Please design the seal for an inspection lid on a robot's wrist. The hole under the lid is 140 × 88 mm with 20 mm corner radii. The lid is a rigid dish: with its screws tight, its underside stands 11 mm above the flat painted face round the hole.

From the hole's centre, the lid's nearest screw posts are Ø20 and stand at x −96, z ±24; all others are farther from the hole's edge. The seal must stay on the lid when it is taken off, must not hang into the hole, and has to keep out splashed coolant through many openings. The lid's casting can vary by some tenths of a millimetre. 300 a year.

An 11 mm gap under a rough casting is too much for a rubber sheet and easy for foam. I choose closed-cell foam of chloroprene rubber (CR), which does not soak up coolant and stands its oil, with an adhesive face that keeps it on the lid.

It is 16 mm thick when free. Pressed to 11 mm it loses 5 mm, or 31 %, so a few tenths in the casting hardly change its pressure.

The ring's inner edge stays 1 mm outside the hole, so nothing hangs in. From there it is 14 mm wide and ends 15 mm from the hole's edge, where the nearest screw posts begin at 16 mm. That is all the width there is, and it keeps so tall a strip from tipping over. The ring is cut from sheet by water jet in one piece, so there is no joint to leak. A laser would char the edge and drive hydrogen chloride out of this rubber.

The model, in build123d:

```python
"""Lid seal, drawn free. The hole's centre lies at x = -162, y = 0; the brief's z is y here, and the lid is on the +z side."""

import math
from collections import namedtuple
from build123d import *

LEAD = 1
DRILL_POINT = 140
HAND_HOLE, FOAM_WIDE, FOAM = (-232, -92, 44), 14, 16  # under the lid, for checking the belt: from, to, half height; its foam seal
VIEWS = {"X": Plane.YZ, "Y": Plane.XZ, "Z": Plane.XY}
ORIGIN = Location()


def view(axis, level):
    """The sketch plane across an axis, at that coordinate."""
    return VIEWS[axis[-1]].offset(-level if axis[-1] == "Y" else level)


def point(axis, at, level):
    return view(axis, level).from_local_coords((*at, 0))


def sign(side):
    return -1 if side[0] == "-" else 1


def toward(side):
    return Vector(*(sign(side) * (side[-1] == axis) for axis in "XYZ"))


def outline(*points):
    """A polygon; a third number rounds that corner."""
    with BuildSketch() as sketch:
        Polygon(*[p[:2] for p in points], align=None)
        for u, v, radius in (p for p in points if len(p) > 2 and p[2]):
            fillet(sketch.vertices().sort_by_distance((u, v, 0))[0], radius)
    return sketch.sketch


def box(u0, u1, v0, v1, radius=0):
    return outline((u0, v0, radius), (u1, v0, radius), (u1, v1, radius), (u0, v1, radius))


def discs(radius, *centres, bore=0):
    with BuildSketch() as sketch:
        with Locations(*(centres or [(0, 0)])):
            Circle(radius)
            if bore:
                Circle(bore, mode=Mode.SUBTRACT)
    return sketch.sketch


def slab(axis, sketch, start, end, draft=0, edge=0):
    """A sketch extruded along an axis from one coordinate to another, with draft and a rounded far edge."""
    with BuildPart() as part:
        extrude(sketch, abs(end - start), dir=(0, 0, 1), taper=draft)
        if edge:
            fillet(part.faces().filter_by(Plane.XY).group_by(Axis.Z)[-1].edges(), edge)
    solid = part.part if (end > start) == (axis[-1] != "Y") else part.part.mirror(Plane.XY)
    return solid.moved(view(axis, start).location)


def drum(axis, *profile, centre=(0, 0)):
    """A profile of (radius, coordinate, corner radius) revolved about an axis."""
    flip = -1 if axis[-1] == "Y" else 1
    section = outline(*[(p[0], flip * p[1], *p[2:]) for p in profile])
    with BuildPart() as part:
        revolve(section.moved(Plane.XZ.location), Axis.Z)
    return part.part.moved(view(axis, 0).location * Pos(*centre))


Pocket = namedtuple("Pocket", "name side level top outline cutter frame", defaults=(20, ORIGIN))
Seat = namedtuple("Seat", "name side level at d depth cored above lead frame", defaults=(0, 0, LEAD, ORIGIN))
Holes = namedtuple("Holes", "name side level points d depth through tap thread spot above ream frame", defaults=(False, 0, 0, 0, 0, False, ORIGIN))


def removed(cut):
    """The solids that a feature takes away."""
    if isinstance(cut, Pocket):
        return [slab(cut.side, cut.outline, cut.level, cut.top).moved(cut.frame)]
    r = cut.d / 2
    if isinstance(cut, Seat):
        mouth = [(r, -cut.lead), (r + cut.lead + cut.above, cut.above)] if cut.lead else [(r, cut.above)]
        profile, points = [(0, -cut.depth), (r, -cut.depth), *mouth, (0, cut.above)], [cut.at]
    else:
        end, points = cut.depth + cut.through, cut.points
        profile = [(0, -end - (0 if cut.through else r / math.tan(math.radians(DRILL_POINT / 2)))), (r, -end)]
        if cut.tap and cut.thread < cut.depth:
            profile += [(r, -cut.thread), (cut.tap / 2, -cut.thread)]
        elif cut.tap:
            profile = [(0, -end), (cut.tap / 2, -end)]
        r, top = profile[-1][0], cut.above + (0 if cut.spot else 1)
        profile += [(r, 0), (cut.spot / 2, 0), (cut.spot / 2, top), (0, top)] if cut.spot else [(r, top), (0, top)]
    shape = drum("Z", *profile)
    return [shape.moved(cut.frame * facing(cut.side, p, cut.level)) for p in points]


def facing(side, at, level, turn=0):
    """A place on a face: z points out of it, x along the first axis of its sketch."""
    return Plane(point(side, at, level), VIEWS[side[-1]].x_dir, toward(side)).location * Rot(0, 0, turn)


def machine(cuts):
    """Takes the features off the part that is being built: faces and seats one by one, then the holes."""
    for cut in cuts:
        if not isinstance(cut, Holes):
            add(removed(cut), mode=Mode.SUBTRACT)
    if holes := [solid for cut in cuts if isinstance(cut, Holes) for solid in removed(cut)]:
        add(holes, mode=Mode.SUBTRACT)


def hand_hole(grow=0):
    start, end, half = HAND_HOLE
    return box(start - grow, end + grow, -half - grow, half + grow, 20 + grow)


def pierced(sketch, *holes):
    """A sketch less round holes, given as (diameter, points), and other sketches."""
    with BuildSketch() as face:
        add(sketch)
        for hole in holes:
            add(discs(hole[0] / 2, *hole[1]) if isinstance(hole, tuple) else hole, mode=Mode.SUBTRACT)
    return face.sketch


def lid_seal_outline():
    return pierced(hand_hole(FOAM_WIDE + 1), hand_hole(1))


sketch = lid_seal_outline()
thick = FOAM
cuts = ()

with BuildPart() as sheet:
    extrude(sketch, thick, dir=(0, 0, 1))
    machine(cuts)

result = sheet.part
```
